Needed: the fixed pivot for the lower arm of a lid stay, above an open tank of water-based cleaner. It stands square on a 2 mm steel pad with a 10.2 mm hole. The arm is a channel 23 mm wide with an 8.3 mm bearing hole in each cheek, and its middle plane must run 23.75 mm from the pad's back. The arm swings a little over 100 degrees each time the lid is opened, thrusts across the pivot with up to 345 N, and must come off for service. One per washer makes 3,000 a year.

The pivot is a cantilever in wet air, so I turn it from stainless 304, which needs no coating in the bearing.

- The shank is 8 mm. The thrust acts 11.75 mm from the shoulder: 345 x 11.75 = 4,050 N mm, or 81 MPa. A 6 mm shank would see 191 MPa, close to the yield point of 304.
- The base is 15 mm across and 10 mm high. It brings the arm to its plane and gives room for a weld all round.
- A 10 mm pilot, 2 mm long, enters the pad and centres the post before welding. The base's face, flat on the pad, squares it.
- A 6 mm groove for an E-clip starts 23.5 mm from the shoulder. The 23 mm arm keeps 0.5 mm of play and comes off once the clip is pulled.
- The tip has a 1 mm chamfer to find both holes.

CAD program (build123d, mm):

```python
"""Stay post. The lower arm's pivot; its pilot stands in the pad, and its base is welded all round.

The shoulder is z = 0 and the pad's back z = 12; the shank points down.
"""

from build123d import *

THICK = 2
PIN_PLAY = 0.5
PIN_TIP = 5
CLIP_GROOVE_W = 0.75
POST_D = 8
POST_GROOVE = 6
POST_BASE_D = 15
POST_BASE_H = 10
POST_PILOT = 10
LOWER_W = 23


def turned(*profile):
    """Solid of revolution from (diameter, z) corners."""
    with BuildPart() as body:
        with BuildSketch(Plane.XZ):
            Polygon([(d / 2, z) for d, z in profile], align=None)
        revolve(axis=Axis.Z)
    return body.part


def grooved_end(d, groove_d, grip):
    """Corners of a pin that points down from its shoulder: shank, groove for an E-clip, chamfer."""
    groove, tip = -grip - PIN_PLAY, -grip - PIN_TIP
    return [(d, 0), (d, groove), (groove_d, groove), (groove_d, groove - CLIP_GROOVE_W), (d, groove - CLIP_GROOVE_W),
            (d, tip + 1), (d - 2, tip), (0, tip)]


top = POST_BASE_H + THICK

result = turned((0, top), (POST_PILOT, top), (POST_PILOT, POST_BASE_H), (POST_BASE_D, POST_BASE_H), (POST_BASE_D, 0),
              *grooved_end(POST_D, POST_GROOVE, LOWER_W))
```
